Three trays in a drone each rest on, or hang from, a pair of rails. One rail should serve all six places.

- Two pairs pass through square holes of 12.2 mm in plywood frames. The outer faces of those frames are 244 or 246 mm apart, and the free span is up to 240 mm.
- The third pair is bonded along one side to an upright plywood wall.
- Two of the trays come out for service. They are held by M3 screws 200 mm apart, driven into the face that touches the tray.
- Worst bending: 9.8 kg of batteries at 2.5 g on one pair, over 236 mm.
- Worst pull: 70 N straight out on each screw.
- 480 a year, −20 to +45 °C, as light as is sensible.

The holes and frames fix the outside: 12 × 12 mm and 246 mm long, with 0.6 mm chamfers round the ends so the rail starts easily.

A solid bar would be heavier than it needs to be. A groove 5 mm wide and 8.5 mm deep runs along the underside for 184 mm and leaves walls of 3.5 mm. One rail carries 120 N spread over 236 mm, so 3.5 N m at mid-span, or about 18 MPa in the grooved section. PA12 takes more than twice that.

The groove stops short of the screws. There the rail is solid round a 4 mm hole, 4 mm deep, for a heat-set M3 insert, so the threads survive repeated service. A 3.4 mm hole goes on through for the screw's end.

Powder printing suits 480 a year without a tool, and the open groove lets the loose powder out.

CAD program (CadQuery, mm):

```python
"""Tray rail."""

import cadquery as cq

RAIL_LENGTH, RAIL_SIZE, RAIL_SCREWS = 246, 12, 100
CLEAR = {3: 3.4, 4: 4.5, 5: 5.5, 6: 6.6}  # clearance holes
INSERT = {3: 4, 4: 6, 5: 8, 6: 8}  # lengths of heat-set inserts

rail = (
    cq.Workplane("XY")
    .rect(RAIL_LENGTH, RAIL_SIZE)
    .extrude(-RAIL_SIZE)
    .faces("<X or >X")
    .edges()
    .chamfer(0.6)
    .faces("<Z")
    .workplane(origin=(0, 0, 0))
    .rect(2 * RAIL_SCREWS - 16, RAIL_SIZE - 7)
    .cutBlind(-(RAIL_SIZE - 3.5))
    .faces(">Z")
    .workplane(origin=(0, 0, 0))
    .pushPoints([(-RAIL_SCREWS, 0), (RAIL_SCREWS, 0)])
    .cboreHole(CLEAR[3], 4, INSERT[3])
)

result = rail
```
